- This is the running surface of a round air bearing that floats on lapped granite.
- Datum: the bearing's axis and the surface facing the stone.
- The body behind it is aluminium, 90 mm in diameter, with a flat underside. Air at 5 bar arrives there through one 3 mm hole, 30 mm from the axis.
- Up to 8 mm is free between body and stone.
- Bought jets meter the air: 0.2 mm bore, in brass bushes 2 mm in diameter and 3 mm long.
- A spring loads the bearing with 1,100 N through a central ball. The film is 5 to 16 µm.
- It must right itself when tilted, must not hammer, and must survive touching the stone without air.
- 100 a year.

The load averages 1,100 N over 6,360 mm², or 0.17 MPa, about a third of the supply. The air must therefore be spread well, yet little of it stored.

The face is a 6 mm disc of 6061 aluminium, 90 mm across, turned and then bonded to the body. As a separate piece it can have its air channel milled openly in the back: a ring 5 mm wide and 2 mm deep at 30 mm radius. The body's feed hole meets it at any angle.

Three 2 mm holes at the same radius, 120° apart, are reamed for the jets. Under the channel 4 mm of metal remains, enough for the 3 mm bushes set 0.1 mm below the surface.

Each jet feeds its own 100° arc of V groove. As the arcs do not join, pressure rises on the side that comes closer and rights the pad. At 0.07 mm deep they hold little air, which guards against hammering.

The surface is hard anodised against dry contact, then lapped. A 0.5 mm chamfer keeps its edge off the stone.

The model, in OpenSCAD:

```openscad
// Guide pad face.

$fn = 360;

PAD_D = 90;
FACE_T = 6;
CHANNEL_W = 5;
CHANNEL_DEEP = 2;
JET_BUSH_D = 2;
JET_ARC = 100;
JET_GROOVE = 0.07;
LEAD_IN = 0.5;
eps = 0.01;

// How far a pad's jets lie from its middle.
jet_ring = round(PAD_D / 3);

// The channel in the face's back.
module channel() {
    translate([0, 0, FACE_T - CHANNEL_DEEP])
        linear_extrude(CHANNEL_DEEP + eps)
            difference() {
                circle(jet_ring + CHANNEL_W / 2);
                circle(jet_ring - CHANNEL_W / 2);
            }
}

module jet_seat() {
    translate([jet_ring, 0, -eps])
        cylinder(d = JET_BUSH_D, h = FACE_T + 2 * eps);
}

// The V groove that each jet feeds.
module air_groove() {
    rotate([0, 0, -JET_ARC / 2])
        rotate_extrude(angle = JET_ARC)
            polygon([
                [jet_ring - 2 * JET_GROOVE, -JET_GROOVE],
                [jet_ring + 2 * JET_GROOVE, -JET_GROOVE],
                [jet_ring, JET_GROOVE]
            ]);
}

// In a face: the channel in its back, the jets' seats, and the V groove that each jet feeds.
module air_ways() {
    channel();
    for (middle = [0, 120, 240])
        rotate([0, 0, middle]) {
            jet_seat();
            air_groove();
        }
}

module round_face() {
    r = PAD_D / 2;
    difference() {
        rotate_extrude()
            polygon([[0, 0], [r - LEAD_IN, 0], [r, LEAD_IN], [r, FACE_T], [0, FACE_T]]);
        air_ways();
    }
}

round_face();
```
